- Job: the channel of a telescoping 1U server rail. The server's strip slides inside it, sleeves slide outside.
- Datum: x = 0 at the rail's front face, z = 0 at mid-height.
- Strip: edges 1.5 mm thick, 35.3 mm high overall, set down from the front and needing 0.5 mm of side float each way. Its shoulders must stop at x = 22.
- Drawn out, the strip's spring leaf presents an opening 10.4 mm high over x = 27.5 to 36, to be locked both ways.
- Sleeves: 38.9 mm high inside, 6.9 mm from web to lip.
- Front bracket outside: M4 small-head countersunk screws (head 6.8 mm) at x = 30, z = ±12, clear of the strip.
- Stop plate: 3 mm rivets at x = 243.5 and 255.5.
- A 12 mm wide pawl drops in, tip at x = 188. A sleeve's 8.5 mm tab, 1.2 mm deep, stops at x = 591.5.
- Latch hooks, 1.5 mm thick, are pressed through the web on the centreline: at x = 38.6 to 58.3 when the front bracket is turned end for end, and from x = 598 rearward when the rail is at its shortest.
- Load: 150 N, mid-way between posts 880 mm apart.
- 200,000 a year, dry rooms.

The load is modest: 150 × 880 / 4 = 33 N·m on a section modulus of about 740 mm³ is 45 MPa. Mild steel DC01 is enough, and 1.5 mm sheet just hides the 1.4 mm screw heads.

The web carries two flat floors 35.7 mm apart, with lips 3.2 mm from the web. Outside it is 38.7 mm high, which leaves 0.1 mm above and below in the sleeves. The floors start at x = 22 and meet the strip's shoulders there. Up to x = 35 they are open ledges, so the strip can be set down before it is pushed in. The lips then begin with a 12° flare that gathers it.

A lanced bridge, 6 mm long, 10 mm wide and 1.8 mm high, fits the leaf's opening. The pawl gets a 12.4 mm window and the tab a 9.5 mm slot. Two narrow slots for the hooks lie on the centreline, one near the front and one open at the rear end.

A progressive die makes it from coil. It is then zinc plated and greased.

The part in CadQuery (millimetres):

```python
"""Front member."""

from math import cos, radians, sin, tan
import cadquery as cq

T, R = 1.5, 1  # sheet; R only goes into BEND, the floors' bends are INNER_R inside
BEND = R + T
KINK = T / 2 * tan(radians(22.5))  # from mid-sheet to a face, at a bend of 45 degrees
PLAY = 0.2  # a side; front members and hooks are greased with lithium grease, NLGI 2
LENGTH = 622
HEIGHT = 43
WEB_Z = 17.1  # where the bends begin
INNER_R, INNER_GAP = T / 2, 3.2  # the strip floats 0.6 each way between web and lip
FIT = 0.1  # above and below, between the members
INNER_LIP = 12.5
BAR_X = T + PLAY
NOSE = 21.4
NUT_X = 30
NUT_Z = 12
NUTS = [(NUT_X, NUT_Z), (NUT_X, -NUT_Z)]
PLATE_AT = 236
PLATE_RIVETS, RIVET_HOLE, RIVET_HEAD = [(PLATE_AT + 7.5, 0), (PLATE_AT + 19.5, 0)], 3.1, 5
CENTRE_L = 54
SHIM_LAND = 4
PAWL_X = 21
PAWL_L = 11
PAWL_W = 12
PAWL_TIP = PLATE_AT - CENTRE_L + PAWL_X - SHIM_LAND - PAWL_L  # with its sleeve at the stop plate, the pawl drops into a window and locks the sleeve
PAWL_WINDOW = (PAWL_TIP - PLAY, PAWL_TIP + PAWL_L + 1, PAWL_W + 4 * FIT, 0.3)
REAR_AT = 262
DEPTH = (-2.6, 293)  # the rear sleeve's travel: posts 606 to 880 apart, where it overlaps this part by 88, and more to get it past the posts
STOP_TAB = (29, 36.5, 8.5)
FRONT_AT, LIP_AT = 22, 43
FLARE_X, FLARE_L, FLARE_ANGLE = LIP_AT - 1, 7.5, 12
M4_SINK = 7
M4_HOLE = 4.8
FRONT_LIP = [(LIP_AT, WEB_Z), (LIP_AT, INNER_LIP), (LENGTH, INNER_LIP, 1.5), (LENGTH, WEB_Z)]
FRONT_WEB = [(FRONT_AT, WEB_Z), (LENGTH, WEB_Z), (LENGTH, 1.5, 1), (LENGTH + DEPTH[0] - NOSE - 2 * PLAY, 1.5, 1)]  # forked for the hook
TRAVEL_SLOT = (REAR_AT + STOP_TAB[0] - 5, REAR_AT + STOP_TAB[1] + DEPTH[1], 9.5)  # from, to, width
TURNED_HOOK_SLOT = (2 * NUT_X - NOSE - 0.5, 2 * NUT_X - BAR_X + 1, 3)  # room for the hook when the bracket is turned
LOCK_X, LOCK_L, LOCK_W, LOCK_H = 36, 6, 10, 1.8  # a lanced bridge, ending at LOCK_X, over which the strip's leaf drops


def both(half):
    """An outline from its upper half."""
    return half + [(a, -b, *r) for a, b, *r in reversed(half)]


def oblong(start, end, width, radius):
    return both([(start, width / 2, radius), (end, width / 2, radius)])


def outline(corners):
    """A polygon; a corner's third number is its radius."""
    points = [c[:2] for c in corners]
    face = cq.Sketch().polygon([*points, points[0]])
    for a, b, radius in (c for c in corners if len(c) == 3):
        face = face.vertices(cq.selectors.NearestToPointSelector((a, b, 0))).fillet(radius).reset()
    return face


def web(corners, y=0):
    """Sheet that lies along the rail."""
    return cq.Workplane("XZ", origin=(0, y, 0)).placeSketch(outline(corners)).extrude(-T)


def floors(radius, gap, start, end):
    """Two flat floors, bent inboard from the edges of a web, each with the bend into its lip."""
    middle = cq.Workplane("XY", origin=(start, -gap / 2, 0))
    along = (False, True, True)
    inside = middle.box(end - start, gap, 2 * (WEB_Z + radius), centered=along).edges("|X").fillet(radius)
    return (
        middle.box(end - start, gap + 2 * T, 2 * (WEB_Z + radius + T), centered=along)
        .edges("|X").fillet(radius + T)
        .cut(inside)
        .cut(middle.box(end - start, gap + 2 * T, 2 * WEB_Z, centered=along))
    )


# the ledge has no lip
ledge = cq.Workplane("XY", origin=(FRONT_AT, INNER_R - INNER_GAP - BEND, 0)).box(
    LIP_AT - FRONT_AT, BEND, HEIGHT, centered=(False, False, True)
)

lip_y, angle = -INNER_GAP - T, radians(FLARE_ANGLE)
tip_x, tip_y = FLARE_X - FLARE_L * cos(angle), lip_y - FLARE_L * sin(angle)
flare = (
    cq.Workplane("XY", origin=(0, 0, INNER_LIP))
    .placeSketch(outline([
        (tip_x, tip_y),
        (FLARE_X, lip_y, BEND),
        (LIP_AT, lip_y),
        (LIP_AT, lip_y + T),
        (FLARE_X - T * tan(angle / 2), lip_y + T, BEND),
        (tip_x - T * sin(angle), tip_y + T * cos(angle)),
    ]))
    .extrude(WEB_Z - INNER_LIP)
)
lip = web(FRONT_LIP, lip_y).union(flare)

# the lanced bridge, raised toward -y
foot = LOCK_W / 2
bridge = (
    cq.Workplane("YZ", origin=(LOCK_X - LOCK_L, 0, 0))
    .placeSketch(outline(both([
        (T - LOCK_H, foot - LOCK_H - KINK, 0.8),
        (T, foot - KINK),
        (T, foot + KINK),
        (0, foot + KINK),
        (-LOCK_H, foot - LOCK_H + KINK, 2),
    ])))
    .extrude(LOCK_L)
)

part = web(both(FRONT_WEB))
for slot in ((*TRAVEL_SLOT, 1), (*TURNED_HOOK_SLOT, 1), PAWL_WINDOW):
    part = part.cut(web(oblong(*slot)))

result = (
    part.copyWorkplane(cq.Workplane("XZ"))
    .pushPoints(NUTS).cskHole(M4_HOLE, M4_SINK, 90, depth=T)
    .pushPoints(PLATE_RIVETS).cskHole(RIVET_HOLE, RIVET_HEAD, 90, depth=T)
    .cut(web(both([(LOCK_X - LOCK_L, LOCK_W / 2), (LOCK_X, LOCK_W / 2)])))
    .union(bridge)
    .union(floors(INNER_R, INNER_GAP, FRONT_AT, LENGTH).cut(ledge))
    .union(lip)
    .union(lip.mirror("XY"))
)
```
